Staff use the top of this metre-high delivery robot to read a screen and to stop it in an emergency. The cover holds these controls. Datum: the robot's axis, x forward; heights from the floor; in mm.

- Seats: (−125, 0) at 912 and (0, ±103) at 937, with M4 threads coming up; a bare one, (102, 0), at 962.
- The white panels round it have an inner radius of about 176. Their top edge is 939 high at the axis, rises 7 degrees forwards and should hide the cover's rim.
- Touchscreen: glass 114 × 180, body 101 × 167 behind it.
- Stop button: 22.3 hole with a 3.2 keyway, head 20 high. It must be easy to slap, with 200 N, but not caught in passing.
- Brake release button, 22.3 hole, and a 40 mm speaker.
- Three radio antennas stand inside.
- Drinks get spilt on it. 600 a year.

Radio rules out metal. A screen opening, a button well and bosses in one piece call for a mould, so the cover is ABS with a 3 mm wall, 348 mm across its rim. It has no seam on top, but the speaker's grille has 25 holes of 2.5 mm in the floor of the well, which catches what is spilt. Left open, they would let it in. So a waterproof acoustic membrane 40 mm across lies behind the grille, glued all round outside the 32 mm circle of holes, and a 1 mm foam ring holds the speaker clear of it. Drink then stands in the well until it is wiped out, up to 8 mm deep at the buttons' centres and over the release button's cap, and muffles the speaker. So the buttons' designer is asked for both to be sealed to IP67 from the front, plungers included, with gaskets that cover their holes. The keyway reaches 13 mm from the centre of its hole, half a millimetre past the edge of a 25 mm collar, so the stop button is asked for with a collar at least 29 mm across, to press its gasket down all round. The well's flat floor has room for it.

The desk slopes by 12 degrees toward the user, who stands behind the robot. Its opening is about 103 × 168 mm, so the glass overlaps by at least 5 mm all round for a foam tape that bonds and seals it.

The buttons and the speaker's grille share a well 14 mm deep. The stop button's head stands only 6 mm above the desk: a palm finds it, but a passing bag hardly catches it. The release button lies fully sunk.

Four hollow bosses run down to the seats, three with threaded inserts. The fourth stands 46 mm from the stop button, so that a slap goes mostly into the frame and bends the desk little. The well's walls have 1 degree of draft and stand upright for the tool.

The model, in FreeCAD:

```python
"""Top cover. One moulding with its well and bosses, drawn where it stands."""

import FreeCAD as App
import Part
from FreeCAD import Vector
from math import cos, radians, sin, tan

WALL = 3
LEAST_DRAFT = 0.6
DRAFT = 1
WINDOW_CORNER = 5
BUTTON_HOLE = 22.3
BUTTON_KEY = (24.1, 3.2)
CAP_R, CAP_H, CAP_SLOPE, DESK_SLOPE = 174, 51.5, 6, 6
CAP_BLENDS = [(-170, -146), (172, 122)]  # on the desk, back and front: where the wall would meet it, where its flat ends
CAP_AT = App.Placement(Vector(-2, 0, 918.5), App.Rotation(Vector(0, 1, 0), -CAP_SLOPE))
DESK = App.Placement(Vector(0, 0, CAP_H), App.Rotation(Vector(0, 1, 0), -DESK_SLOPE))
SCREEN_X = -42
SCREEN_HOLE = (102, 168)
WELL_X, WELL, WELL_DEPTH, WELL_PITCH = 62, (150, 56), 14, 47
CAP_POSTS, CAP_BOSS_D = [(-125, 0), (0, 103), (0, -103), (102, 0)], 9
TOP_Z = 908
DECK_T = 4
TOP_TOP = TOP_Z + DECK_T
PAD_T = 25
TRAY_LIFT = 50
CLEAR = {3: 3.4, 4: 4.5, 5: 5.5, 6: 6.6}
INSERT_D = 5
INSERT_L = 6


def pos(x, y, z=0):
    """A placement that only moves."""
    return App.Placement(Vector(x, y, z), App.Rotation())


def drafted(centres, radius, height, angle=DRAFT):
    """The outline round these corner centres drawn upward, narrowing by the angle on its way."""
    turn = 360 / len(centres)
    outlines = []
    for z, r in ((0, radius), (height, radius - height * tan(radians(angle)))):
        arcs = [Part.makeCircle(r, Vector(x, y, z), Vector(0, 0, 1), i * turn, (i + 1) * turn)
                for i, (x, y) in enumerate(centres)]
        edges = []
        for arc, following in zip(arcs, arcs[1:] + arcs[:1]):
            start = arc.valueAt(arc.LastParameter)
            end = following.valueAt(following.FirstParameter)
            edges += [arc, Part.makeLine(start, end)]
        outlines.append(Part.Wire(edges))
    return Part.makeLoft(outlines, True, True)


def slab(size, height, angle=DRAFT):
    """A drafted block with round corners, standing on z = 0."""
    length, width, radius = size
    x, y = length / 2 - radius, width / 2 - radius
    return drafted([(x, y), (-x, y), (-x, -y), (x, -y)], radius, height, angle)


def frustum(radius, height, angle=DRAFT):
    """A round body that has the radius at its low end and narrows upward by the angle."""
    return Part.makeCone(radius, radius - height * tan(radians(angle)), height)


def layer(place, low, high):
    """All the room between two heights over a place."""
    box = Part.makeBox(600, 600, high - low, Vector(-300, -300, low))
    return box.transformed(place.toMatrix())


def face_under(shape, place, depth):
    """The largest flat face that lies so deep under a place and parallel to it."""
    normal = place.Rotation.multVec(Vector(0, 0, 1))
    faces = [f for f in shape.Faces
             if isinstance(f.Surface, Part.Plane)
             and abs(f.Surface.Axis.dot(normal)) > 1 - 1e-6
             and abs((f.CenterOfMass - place.Base).dot(normal) + depth) < 0.01]
    return max(faces, key=lambda f: f.Area)


def dome(inset):
    """The top's body, lofted through circles that turn from the rim's plane into the desk's; it runs on below the rim."""
    sides = []
    for side, (corner_x, flat_x) in zip((-1, 1), CAP_BLENDS):
        rim = Vector(side * CAP_R, 0, 0)
        corner, flat = (DESK.multVec(Vector(x, 0, 0)) for x in (corner_x, flat_x))
        rise, run, points = corner - rim, flat - corner, []
        for turn in map(radians, range(-10, 91, 10)):
            along = rise * cos(turn) + run * max(sin(turn), 0)
            along.normalize()
            points.append(rim + rise * sin(turn) + run * (1 - cos(max(turn, 0))) + Vector(-along.z, 0, along.x) * (side * inset))
        sides.append(points)
    circles = []
    for back, front in zip(*sides):
        across = front - back
        circle = Part.makeCircle(across.Length / 2)
        circle.Placement = App.Placement((back + front) * 0.5, App.Rotation(Vector(1, 0, 0), across))
        circles.append(Part.Wire([circle]))
    return Part.makeLoft(circles, True, False, False, 8)


def upright_at(place, depth):
    """A point that lies so deep under a place on the sloping desk."""
    return place.multVec(Vector(0, 0, -depth))


def well_room(outset):
    """The button well: its walls stand upright for the mould, and its floor slopes with the desk."""
    radius = WELL[1] / 2 + outset
    y = (WELL[0] - WELL[1]) / 2
    room = drafted([(0, y), (0, -y)], radius, 3 * WELL_DEPTH, -DRAFT)
    room.translate(upright_at(BUTTON_WELL, WELL_DEPTH) - Vector(0, 0, WELL_DEPTH))
    room = room.common(layer(BUTTON_WELL, -WELL_DEPTH - outset, 1 - outset))
    floor = face_under(room, BUTTON_WELL, WELL_DEPTH + outset)
    return room.makeFillet(WALL / 2 + outset, floor.Edges)


def add_button_well(cover):
    """Holds the stop button, whose head stands proud of the desk through its stroke, the sunk button that lifts the brakes, and the speaker"""
    stop, release, grille = (upright_at(place, WALL / 2) for place in (STOP_BUTTON, RELEASE_BUTTON, GRILLE))
    down = Vector(0, 0, -2 * WALL)
    holes = [Part.makeCylinder(BUTTON_HOLE / 2, 4 * WALL, at + down) for at in (stop, release)]
    key = Part.makeBox(BUTTON_KEY[0] - BUTTON_HOLE / 2, BUTTON_KEY[1], 4 * WALL, stop + down - Vector(0, BUTTON_KEY[1] / 2, 0))
    holes[0] = holes[0].fuse(key)
    for x in range(-10, 11, 5):  # a waterproof membrane is glued behind these holes
        for y in range(-10, 11, 5):
            holes.append(Part.makeCylinder(1.25, 4 * WALL, grille + down + Vector(x, y, 0)))
    return cover.fuse(well_room(WALL)).cut(well_room(0)).cut(holes)


def cover_bosses():
    """Cored up to the desk, with a seat for an insert"""
    bosses = []
    for place in CAP_BOSSES:
        boss = frustum(CAP_BOSS_D / 2, CAP_H, -LEAST_DRAFT)
        boss = boss.cut(frustum(CLEAR[4] / 2, CAP_H, LEAST_DRAFT))
        boss = boss.cut(Part.makeCylinder(INSERT_D / 2, INSERT_L + 1))
        boss.translate(place)
        bosses.append(boss.common(layer(CAP_AT * DESK, -150, -WALL / 2)))
    return bosses


CAP_BOSSES = [Vector(x, y, TOP_TOP + lift) for (x, y), lift in zip(CAP_POSTS, (0, PAD_T, PAD_T, TRAY_LIFT))]
SCREEN, BUTTON_WELL = (CAP_AT * DESK * pos(x, 0) for x in (SCREEN_X, WELL_X))
STOP_BUTTON, RELEASE_BUTTON, GRILLE = (BUTTON_WELL * pos(0, y, -WELL_DEPTH) for y in (0, WELL_PITCH, -WELL_PITCH))

window = slab((SCREEN_HOLE[0] - 0.5, SCREEN_HOLE[1] + 0.5, WINDOW_CORNER), 30)
window.translate(upright_at(SCREEN, WALL / 2) - Vector(0, 0, 15))

cover = dome(0).cut(dome(WALL)).transformed(CAP_AT.toMatrix())
cover = cover.common(layer(CAP_AT, 0, 200))
cover = add_button_well(cover.cut(window))
cover = cover.fuse(cover_bosses()).removeSplitter()

# the roots of the well and the bosses under the desk, and the well's rim on top; the longest wires are the outline and the window
under, desk = (face_under(cover, BUTTON_WELL, depth) for depth in (WALL, 0))
roots = sorted(under.Wires, key=lambda wire: wire.Length)[:-2]
rim = min(desk.Wires, key=lambda wire: wire.Length)
cover = cover.makeFillet(WALL / 2, [edge for wire in roots + [rim] for edge in wire.Edges])

result = cover
Part.show(result)
```
